Three of these carry the bearing housing of a small robot arm above its foot ring; 600 are needed a year, without moulds. Heights are from the bench, radii from the arm's turning axis.

- Below: the ring's top is at 4.5 mm, its bar from radius 41.5 to 50.5 mm. It has two M4 threads at radius 46.5 mm, 15 mm to either side of the leg's middle, for M4 × 10 cap screws driven from above.
- Above: the housing's flat underside is at 39.5 mm and reaches out to radius 32.5 mm. Two M4 screws come down through it at radius 25 mm, again 15 mm to either side, and take plain nuts 7 mm across flats.
- Between two of the legs hangs a motor, so nothing may come nearer the axis than 20 mm.
- Load: 15 N weight and 0.9 N m tilting, shared by the three.

The load comes in at radius 25 mm and leaves at 46.5 mm, so the leg has to slope and will be bent. I draw it as one profile, 37 mm wide, and print it in PLA on its side. The layers then run from foot to flange, and bending doesn't pull them apart.

- The top flange is 4.5 mm thick and starts at radius 21 mm, clear of the motor's space.
- Under it the inner wall stands back to radius 29.3 mm. That is 4.3 mm from the screws, just enough for a nut whose corners reach 4.0 mm.
- The foot is 6 mm thick, so an M4 × 10 screw enters the ring by 4 mm.
- The slope would cover part of the foot screws' heads. Two rounded notches, 4.8 mm high, free them and let a key in from above.

The four 4.2 mm holes lie sideways in the print and are drilled round afterwards.

The part in CadQuery (millimetres):

```python
"""Leg."""

import cadquery as cq

CLEAR = {2.3: 2.5, 3: 3.4, 4: 4.2, 6: 6.2}
RING_OUT = 50.5
RING_W = 9
RING_T = 4.5
LEG_W, FOOT_Z, FOOT_SCREW_R, LEG_SCREW_R, LEG_SCREW_Y = 37, 10.5, 46.5, 25, 15
LEG_TOE_R, LEG_KNEE, LEG_FLANGE_R, LEG_FLANGE_Z = 44.5, (29.3, 22.5), 21, 35
SOCKET_Z = 39.5
SOCKET_R = 32.5
SIDES = (-1, 1)  # right, left

leg = (
    cq.Workplane("XZ")
    .polyline([(RING_OUT - RING_W - 1, RING_T), (RING_OUT, RING_T), (RING_OUT, FOOT_Z), (LEG_TOE_R, FOOT_Z), (SOCKET_R, SOCKET_Z),
               (LEG_FLANGE_R, SOCKET_Z), (LEG_FLANGE_R, LEG_FLANGE_Z), (LEG_KNEE[0], LEG_FLANGE_Z), LEG_KNEE])
    .close()
    .extrude(LEG_W / 2, both=True)
)
leg = leg.faces("|Y").edges().filter(lambda e: e.Length() > 25).chamfer(0.8)

notches = (  # notches for the heads of the foot screws
    cq.Workplane("XY", origin=(0, 0, FOOT_Z))
    .pushPoints([(FOOT_SCREW_R + 3, s * (LEG_SCREW_Y + 3)) for s in SIDES])
    .rect(14, 14)
    .extrude(12)
    .edges("|Z")
    .fillet(4)
)
leg = leg.cut(notches)

for r, z in ((FOOT_SCREW_R, FOOT_Z), (LEG_SCREW_R, SOCKET_Z)):
    holes = (
        cq.Workplane("XY", origin=(0, 0, z))
        .pushPoints([(r, s * LEG_SCREW_Y) for s in SIDES])
        .circle(CLEAR[4] / 2)
        .extrude(-(FOOT_Z - RING_T))
    )
    leg = leg.cut(holes)

result = leg
```
